Two straps pull a drone's battery, 78 x 164 mm and 1.2 kg, up against the underside of a flat tray, and something between them must stop it slipping and keep its soft wrap off the tray's screw heads. From the tray's centre, with x across and y along, the heads sit at x = ±22.5 and ±37.5 mm, in rows at y = 25 and y = -72 mm; each is 4.7 mm across and stands 1.4 mm proud. The battery may hang up to 6 mm below the tray, and 500 sets are built a year.

The gap needs something soft that grips, so I use a flat pad of self-adhesive foam, cut with a rule die in one stroke.

It is 4 mm thick. The straps can squeeze it by 2.6 mm before the battery meets a screw head.

The size follows the heads. At 70 mm wide, its edges just clear the outer heads, which begin 35.15 mm from the centre. At 126 mm long it stops short of the row at y = -72. Only the two heads at x = ±22.5, y = 25 fall inside it, and these get 7 mm holes, which leave 1.15 mm all round. The corners have a 4 mm radius.

The model, in CadQuery:

```python
"""Battery pad."""

import cadquery as cq

PAD_CORNER = 4
RAIL_X = 30
HANGER_SCREW = 7.5
TRAY_HANGER_YS = (-72, 25)
CUSHION = 4

TRAY_HANGERS = [(x, y) for x in (-RAIL_X, RAIL_X) for y in TRAY_HANGER_YS]
TRAY_SPOTS = [(x + dx, y) for x, y in TRAY_HANGERS for dx in (-HANGER_SCREW, HANGER_SCREW)]


def pad(width, length, thickness):
    return (
        cq.Workplane("XY")
        .box(width, length, thickness, centered=(True, True, False))
        .edges("|Z")
        .fillet(PAD_CORNER)
    )


BATTERY_PAD = (70, 126, CUSHION)
PAD_HOLES, PAD_HOLE_D = [(x, y) for x, y in TRAY_SPOTS if abs(x) < BATTERY_PAD[0] / 2 and abs(y) < BATTERY_PAD[1] / 2], 7  # over two screw heads

result = (
    pad(*BATTERY_PAD)
    .faces(">Z")
    .workplane(origin=(0, 0, CUSHION))
    .pushPoints(PAD_HOLES)
    .hole(PAD_HOLE_D)
)
```
